- Keeps the motor, gear pin and angle sensor of a micro servo in line.
- Datum: the ledge it is bonded on, z up, centre of a round-ended seat, 21.8 x 10.6.
- Motor at y -6.3: face against z 0 from below, boss 4.0 x 0.7; its pinion runs from z 0.9.
- Steel pin, 1.0, at y -0.6: foot at z -2, side load up to 20 N. The first gear runs on it from z 1.0.
- Sensor at y 5.6: 9 round, 7.6 over flats facing ±x, 4.5 high, top at z 0.8, dropped in from above. It passes on 50 N of downward push.
- Below the seat, the hollow round the sensor is 10.2 across; between y -2.2 and -1.2 it narrows to 5.2.
- A foam pad on the circuit board, 9 wide, y 3.5 to 6.9, top at z -7.3, needs squeezing by 0.65.
- Cover dowels, 1.0 x 0.6, at x ±3.9, y -6.3.
- Yearly need: 100,000.

The gears mesh only as well as this part holds its axes, so the pin's hole and the sensor's pocket are formed in the same mould cavity. Glass-filled nylon gives the stiffness.

The plate is 0.8 thick and 10.5 wide, 0.05 loose in the seat all round. The motor's boss centres in a 4.02 hole. The pin is pressed 3 mm deep into a 0.99 hole in a socket 2.6 across. A pad 0.2 high and 2.2 across round it carries the first gear.

The sensor drops into a pocket of 9.02 x 7.62 and lands on two feet, 0.9 thick and 4.5 long. Half of 50 N on a 0.5 lever gives 25 x 0.5 / 0.61 = 20.5 MPa there, so the adhesive carries none of the push. Two legs run on down from the cradle to z -7.95 and squeeze the foam. The cover's dowels enter 1.05 holes. The motor end stops 0.4 short of the seat, which leaves room for the gate's scar.

The model, in CadQuery:

```python
"""Deck. Carries all three axes. It is bonded into the middle case, on whose ledge it takes the push that comes down through the sensor. Here z 0 is the case's top face, 1.7 above that ledge."""

import cadquery as cq

WIDTH = 12.2
BOTTOM_H, CASE_H = 3.9, 11.8
JOINT_Z = BOTTOM_H + CASE_H  # top face of the middle case: datum of the cover, the deck and the gears
DRAFT, CORE_DRAFT = 1, 0.5
LEAD_IN = 0.15
OUTPUT_Y, GEAR_CENTRES = 5.6, 6.2
MOTOR_CENTRES = 5.7
PIN_Y = OUTPUT_Y - GEAR_CENTRES
MOTOR_Y = PIN_Y - MOTOR_CENTRES
POST_X = 3.9
DOWEL_D = 1
BORE_W = 10.2
CASE_PLAY = 0.1  # a side, between the cradle and the case's hollow
DECK_SEAT_W, DECK_SEAT_DEPTH = 10.6, 1.7  # milled into the top end
DECK_SEAT_L = 2 * OUTPUT_Y + DECK_SEAT_W
DECK_T, DECK_PLAY = 0.8, 0.05
DECK_TOP = DECK_T - DECK_SEAT_DEPTH
GATE_RELIEF_L = 0.4  # the motor end is cut back, to leave room for the gate's scar
THRUST_D, THRUST_H = 2.2, 0.2  # under the first gear
SOCKET_D, SOCKET_H, SOCKET_DEPTH = 2.6, 2.8, 3
CRADLE_W, CRADLE_GAP, CRADLE_FOOT_T = 4.6, 5.6, 0.9  # two cheeks with feet carry the potentiometer
LEG_X, LEG_T, LEG_W = 3.9, 1, 1.8
SEAT_PLAY = 0.02
PIN_PRESS = 0.01
WHEEL_Z = DECK_TOP + THRUST_H  # underside of the first wheel
PIN_D = 1
MOTOR_BOSS_D = 4
POT_D = 9
POT_FLATS = 7.6
POT_H = 4.5
BOARD_T = 0.8
PAD_T = 2
PAD_SQUEEZE = 0.65


def level(z, y=0):
    """A level workplane with its origin on the centre line."""
    return cq.Workplane("XY", origin=(0, y, z))


def flatted_round(d, across_x, across_y):
    return cq.Sketch().circle(d / 2).rect(across_x, across_y, mode="i").clean()


def potentiometer_pocket():
    """The room that the potentiometer drops into, down to the feet of its cradle."""
    outline = flatted_round(POT_D + SEAT_PLAY, POT_FLATS + SEAT_PLAY, POT_D + 1)
    return level(DECK_TOP, OUTPUT_Y).placeSketch(outline).extrude(-POT_H)


cradle_z = DECK_TOP - POT_H - CRADLE_FOOT_T

deck = (
    level(-DECK_SEAT_DEPTH)
    .slot2D(DECK_SEAT_L - 2 * DECK_PLAY, DECK_SEAT_W - 2 * DECK_PLAY, 90)
    .extrude(DECK_T)
)
gate_relief = (
    level(-DECK_SEAT_DEPTH, GATE_RELIEF_L - DECK_SEAT_L / 2 - 0.5)
    .rect(WIDTH, 1)
    .extrude(DECK_T)
)
deck = deck.cut(gate_relief)

cheeks = flatted_round(BORE_W - 2 * CASE_PLAY, WIDTH, CRADLE_W).rect(CRADLE_GAP, 2 * CRADLE_W, mode="s")
cradle = (
    level(-DECK_SEAT_DEPTH, OUTPUT_Y)
    .placeSketch(cheeks)
    .extrude(cradle_z + DECK_SEAT_DEPTH, taper=CORE_DRAFT)
)
legs = (  # the legs hold the board down
    level(cradle_z, OUTPUT_Y)
    .rarray(2 * LEG_X, 1, 2, 1)
    .rect(LEG_T, LEG_W)
    .extrude(BOTTOM_H + BOARD_T + PAD_T - PAD_SQUEEZE - JOINT_Z - cradle_z, taper=CORE_DRAFT)
)
deck = deck.union(cradle).union(legs).cut(potentiometer_pocket())

socket = level(-DECK_SEAT_DEPTH, PIN_Y).circle(SOCKET_D / 2).extrude(-SOCKET_H, taper=DRAFT)
thrust = level(WHEEL_Z, PIN_Y).circle(THRUST_D / 2).extrude(-THRUST_H)
pin_hole = level(WHEEL_Z, PIN_Y).circle((PIN_D - PIN_PRESS) / 2).extrude(-SOCKET_DEPTH)
pin_lead_in = cq.Solid.makeCone(
    (PIN_D - PIN_PRESS) / 2, PIN_D / 2 + LEAD_IN, LEAD_IN, pnt=cq.Vector(0, PIN_Y, WHEEL_Z - LEAD_IN)
)
deck = deck.union(socket).union(thrust).cut(pin_hole).cut(pin_lead_in)

motor_hole = level(-DECK_SEAT_DEPTH, MOTOR_Y).circle((MOTOR_BOSS_D + SEAT_PLAY) / 2).extrude(DECK_T)
motor_lead_in = cq.Solid.makeCone(
    MOTOR_BOSS_D / 2 + LEAD_IN,
    (MOTOR_BOSS_D + SEAT_PLAY) / 2,
    LEAD_IN,
    pnt=cq.Vector(0, MOTOR_Y, -DECK_SEAT_DEPTH),
)
dowel_holes = (
    level(DECK_TOP)
    .pushPoints([(-POST_X, MOTOR_Y), (POST_X, MOTOR_Y)])
    .circle((DOWEL_D + DECK_PLAY) / 2)
    .extrude(-DECK_T)
)
deck = deck.cut(motor_hole).cut(motor_lead_in).cut(dowel_holes)

result = deck
```
